- Covers the keypad and safety key on top of a robotic mower. It springs open when the stop button is pressed.
- Datum: the hinge axis; distances rearward, heights upward.
- Hinge: a 3 mm pin through chassis eyes centred 15.5 mm either side of the middle. A coil spring fills the space between them.
- The console's surface is 2 mm up from 16 mm back. Ahead of that it is a shelf 10 mm below the axis, on which the opened lid's front edge stops. The key's grip reaches 22 mm, at 103 to 125 mm back.
- Latch: a hook 12 mm wide comes forward to 226.3 mm. Its underside is 22.1 mm up and its top 26.1 mm. The latch's bearings stand below it, within 11 mm of the middle.
- The button's front wall is at 230 mm. Its two arms, 3.2 mm thick, run forward under the lid at 47 mm to each side, up to 23 mm high.
- Room: 60 mm to each side and 20 mm ahead of the axis.
- Opens by 70 degrees against a stop. Sun, rain and knocks. 10,000 a year.

The lid is thrown against its stop at each opening, so it is polycarbonate, which is tough, in a 2.5 mm wall that thins to 2.1 mm in the bevel at the front and sides. Sunlight calls for a stabilised grade. It is a shallow vaulted shell, up to 118 mm wide, highest toward the rear. The vault sheds rain and clears the key's grip.

Two ears inside, 20 mm from the middle, stand just outside the chassis eyes. Their 3.2 mm holes turn freely on the pin.

The rear wall ends 228.6 mm back, 1.4 mm short of the button. It has a window 14 mm wide and 5 mm high. The bar below the window is what the hook holds, so no separate catch is needed. Notches in the foot of that wall clear the latch's bearings and the button's two arms.

The mould is polished for the outside. It has a slide on each side for the hinge holes and one at the rear for the window.

The model, in FreeCAD:

```python
"""Lid, in the mower's coordinates: x to its left, y rearward, z up. The brief's hinge axis lies at y = 310, z = 294."""

import math
import FreeCAD as App
import Part
from FreeCAD import Vector

SIDES = (1, -1)
DRAFT, SHUT_DRAFT = 1, 4  # the second where the halves of a mould shut on each other
LID_PLAN, LID_Z, LID_WALL = [(28, 296, 40), (57, 335, 70), (59, 440, 600), (55, 538.6, 2)], 299, 2.5
LID_PIVOT = (310, 294)
LID_EAR_X = 20
STOP_Y = (540, 588)
STOP_ARM_X = 47
STOP_ARM_TOP_Z = 317
LATCH_W = 12
KEEPER_Z = (311, 316)
LATCH_WINDOW_Z = 321
LATCH_ROOM = 11.4


def trimmed(shape, skin, toward=Vector(0, 0, -1)):
    """A rib or boss that ends inside a wall: of what the wall's middle skin cuts apart, the part that lies furthest that way."""
    return max(shape.cut(skin).Solids, key=lambda s: sum(v.Point.dot(toward) for v in s.Vertexes) / len(s.Vertexes))


def neighbours(corners):
    """Each corner of a closed outline, between the one before and the one after."""
    return zip([corners[-1], *corners], corners, [*corners[1:], corners[0]])


def rounded(corners, z=0):
    """A closed wire at height z from corners (u, v) or (u, v, radius)."""
    bends = []
    for before, here, after in neighbours(corners):
        corner, radius = Vector(here[0], here[1], z), here[2] if len(here) > 2 else 0
        if not radius:
            bends.append([corner])
            continue
        a = (Vector(before[0], before[1], z) - corner).normalize()
        b = (Vector(after[0], after[1], z) - corner).normalize()
        half = a.getAngle(b) / 2
        reach = radius / math.tan(half)
        middle = corner + (a + b).normalize() * (radius / math.sin(half) - radius)
        bends.append([corner + a * reach, middle, corner + b * reach])
    edges = []
    for i, bend in enumerate(bends):
        edges.append(Part.LineSegment(bends[i - 1][-1], bend[0]).toShape())
        if len(bend) == 3:
            edges.append(Part.Arc(*bend).toShape())
    return Part.Wire(edges)


def symmetric(half):
    """The corners of a whole outline from those of its left half."""
    return [*half, *[(-c[0], *c[1:]) for c in half[::-1] if c[0]]]


def across(wire, x0, x1):
    """A side profile (y, z) drawn out from x0 to x1."""
    face = Part.Face(wire)
    face.Placement = App.Placement(Vector(x0, 0, 0), App.Rotation(Vector(0, 1, 0), Vector(0, 0, 1), Vector(1, 0, 0)))
    return face.extrude(Vector(x1 - x0, 0, 0))


def rod(d, start, end):
    way = Vector(*end) - Vector(*start)
    return Part.makeCylinder(d / 2, way.Length, Vector(*start), way)


def shifted(before, here, after, by):
    """The corner of a line that runs that far to the left of the one through these three."""
    a, b = (Vector(0, 0, 1).cross(Vector(q[0] - p[0], q[1] - p[1], 0)).normalize() for p, q in ((before, here), (here, after)))
    place, radius = Vector(here[0], here[1], 0) + (a + b) * (by / (1 + a.dot(b))), here[2] if len(here) > 2 else 0
    return place.x, place.y, radius and max(radius - math.copysign(1, a.cross(b).z) * by, 0.5)


def inset(corners, by):
    """The corners of an outline that lies that far inside an anticlockwise one."""
    return [shifted(*three, by) for three in neighbours(corners)]


def stacked(levels):
    """A solid that runs straight from outline to outline; each level is (height, corners)."""
    return Part.makeLoft([rounded(corners, z) for z, corners in levels], True, True)


def drafted(corners, z0, z1, draft=DRAFT):
    """A prism with that outline at z0, which narrows toward z1 by its draft."""
    return stacked([(z0, corners), (z1, inset(corners, lean(z1 - z0, draft)))])


def oblong(u0, u1, v0, v1):
    return [(u0, v0), (u1, v0), (u1, v1), (u0, v1)]


def lean(height, draft=DRAFT):
    return abs(height) * math.tan(math.radians(draft))


def lug(pivot, foot_z, x, thick, radius):
    """An upright eye about a pin that runs along x, with draft on all sides."""
    (y, z), reach = pivot, abs(foot_z - pivot[1])
    way = 1 if z > foot_z else -1
    side = rounded([(y - radius - lean(reach + radius, 3), foot_z), (y + radius + lean(reach + radius, 3), foot_z),
                    (y + radius, z + way * radius, radius - 0.2), (y - radius, z + way * radius, radius - 0.2)])
    half = thick / 2 + lean(reach, 0.5)
    blade = drafted(oblong(x - half, x + half, y - 20, y + 20), foot_z, z + way * 12, 0.6)
    return across(side, x - thick, x + thick).common(blade).Solids[0]


def lid_body(depth):
    """The lid as a solid, that far under its outside: a vaulted top, a bevel at the front and sides and a skirt."""
    plan, radius, peak = inset(symmetric(LID_PLAN), depth), 1900, (580, 327.6)
    left, top, right = (Vector(x, peak[0], peak[1] - depth - x * x / 1000) for x in (-70, 0, 70))
    sides = Part.makePolygon([right, Vector(70, peak[0], 280), Vector(-70, peak[0], 280), left])
    section = Part.Face(Part.Wire([Part.Arc(left, top, right).toShape(), *sides.Edges]))
    vault = section.revolve(Vector(0, peak[0], peak[1] - radius), Vector(1, 0, 0), 10)
    wide = [(x, y + 22 + 30 * (y > STOP_Y[0] - 10), r) for x, y, r in plan]
    bevel = stacked([(255, inset(wide, -12)), (290, inset(wide, 10))]).rotated(Vector(0, 0, 0), Vector(1, 0, 0), 4.3)
    return drafted(plan, LID_Z - depth, 335, 2).common(vault).common(bevel).Solids[0]


def latch_window():
    """The opening in the lid's rear wall; the latch hooks over the bar under it."""
    rear = LID_PLAN[-1][1]
    window = drafted(oblong(-LATCH_W / 2 - 1, LATCH_W / 2 + 1, KEEPER_Z[1], LATCH_WINDOW_Z), 4 - rear, -rear - 2, -0.5)
    return window.rotated(Vector(0, 0, 0), Vector(1, 0, 0), 90)


def make_lid():
    rear = LID_PLAN[-1][1]
    lid = lid_body(0).cut(lid_body(LID_WALL))
    skin = lid_body(0.8).cut(lid_body(1.6))
    lid = lid.fuse([trimmed(lug(LID_PIVOT, 312, s * LID_EAR_X, 4, 4), skin) for s in SIDES]).removeSplitter()
    notches = [(-LATCH_ROOM, LATCH_ROOM, KEEPER_Z[0]), *((s * STOP_ARM_X - 2.8, s * STOP_ARM_X + 2.8, STOP_ARM_TOP_Z + 1) for s in SIDES)]
    lid = lid.cut([latch_window(), *(drafted(oblong(x0, x1, rear - 4, rear + 2), z, LID_Z - 1, -SHUT_DRAFT) for x0, x1, z in notches)])
    return lid.cut(rod(3.2, (-30, *LID_PIVOT), (30, *LID_PIVOT)))


result = make_lid()
Part.show(result)
```
